- One of a drone's four landing legs, the same spare for every corner.
- Upper socket and foot cup: 32.2 mm bores, their shoulders 506.9 mm apart.
- Each has an M5 cross bolt 22 mm from its shoulder; both bolts lie in the plane in which the leg leans.
- A brace collar slides on and is held by one 4.8 mm blind rivet, 278.7 mm from the upper shoulder. Seen along the leg, it lies 51.9° from the bolts' axis, to one side at left-hand corners and to the other at right-hand ones.
- Landing load: 78 N m of bending at the collar, in the plane of the bolts.
- Outdoors, on wet ground; 600 a year.

Nothing here needs more than a straight tube, so the leg is sawn from 6061-T6 stock and all its holes are drilled in one jig.

The outside is 32 mm, to slide into the sockets, and the length is 506.9 mm, so both ends stand on their shoulders. The wall is 2 mm. The section that matters is at the collar, where the bending peaks and the rivet holes are: 78,000 / 1,140 mm³ is about 68 MPa, well under the alloy's yield.

One spare has to fit both hands. I therefore drill two 4.9 mm rivet holes, one on each side, and leave one unused. The loss is small because both lie well round from the most stressed fibres. The 5.5 mm bolt holes go through both walls, 22 mm from each end. Anodising protects the tube on wet ground.

CAD program (CadQuery, mm):

```python
"""Leg. One leg serves both hands, so it has two holes for the collar's rivet. Its upper end is at z = 0, and z runs down the leg."""

from math import atan2, cos, degrees, radians, sin
import cadquery as cq

GROUND_CLEARANCE = 500
CLEAR = {3: 3.4, 4: 4.5, 5: 5.5, 6: 6.6}  # clearance holes
RIVET_HOLE = 4.9  # blind rivet ISO 15983 4.8
CORNER_X = 166
LEG_D, LEG_HEADING = 32, 40.4
LEG_BORE, LEG_RAKE = 28, 23
LEG_SEAT, LEG_BOLT, LEG_BOLT_D = 12, 22, 5
BRACE_X = 252.5
FOOT_THICK = 8
FOOT_RECESS = 2.5
PAD_THICK = 4
CUP_SEAT = 14
SOLE_Z = PAD_THICK - FOOT_RECESS
LEG_RUN = (GROUND_CLEARANCE - SOLE_Z - FOOT_THICK) / cos(radians(LEG_RAKE))
LEG_LENGTH = LEG_RUN - LEG_SEAT - CUP_SEAT


def polar(origin, length, angle):
    return origin[0] + length * cos(radians(angle)), origin[1] + length * sin(radians(angle))


LEG_WAY = cq.Vector(*polar((0, 0), sin(radians(LEG_RAKE)), LEG_HEADING), -cos(radians(LEG_RAKE)))  # down the leg at +x, +y
COLLAR_RUN = (BRACE_X - CORNER_X) / LEG_WAY.x
COLLAR_TURN = degrees(atan2(cos(radians(LEG_HEADING)), cos(radians(LEG_RAKE)) * sin(radians(LEG_HEADING))))  # from the leg's bolts to the collar's back

part = cq.Workplane("XY").circle(LEG_D / 2).circle(LEG_BORE / 2).extrude(LEG_LENGTH)

bolts = (
    cq.Workplane("YZ")
    .pushPoints([(0, LEG_BOLT), (0, LEG_LENGTH - LEG_BOLT)])
    .circle(CLEAR[LEG_BOLT_D] / 2)
    .extrude(LEG_D, both=True)
)
part = part.cut(bolts)

rivet = cq.Workplane("YZ", origin=(0, 0, COLLAR_RUN - LEG_SEAT)).circle(RIVET_HOLE / 2).extrude(LEG_D / 2)
for hand in (-1, 1):
    part = part.cut(rivet.rotate((0, 0, 0), (0, 0, 1), hand * COLLAR_TURN))

result = part
```
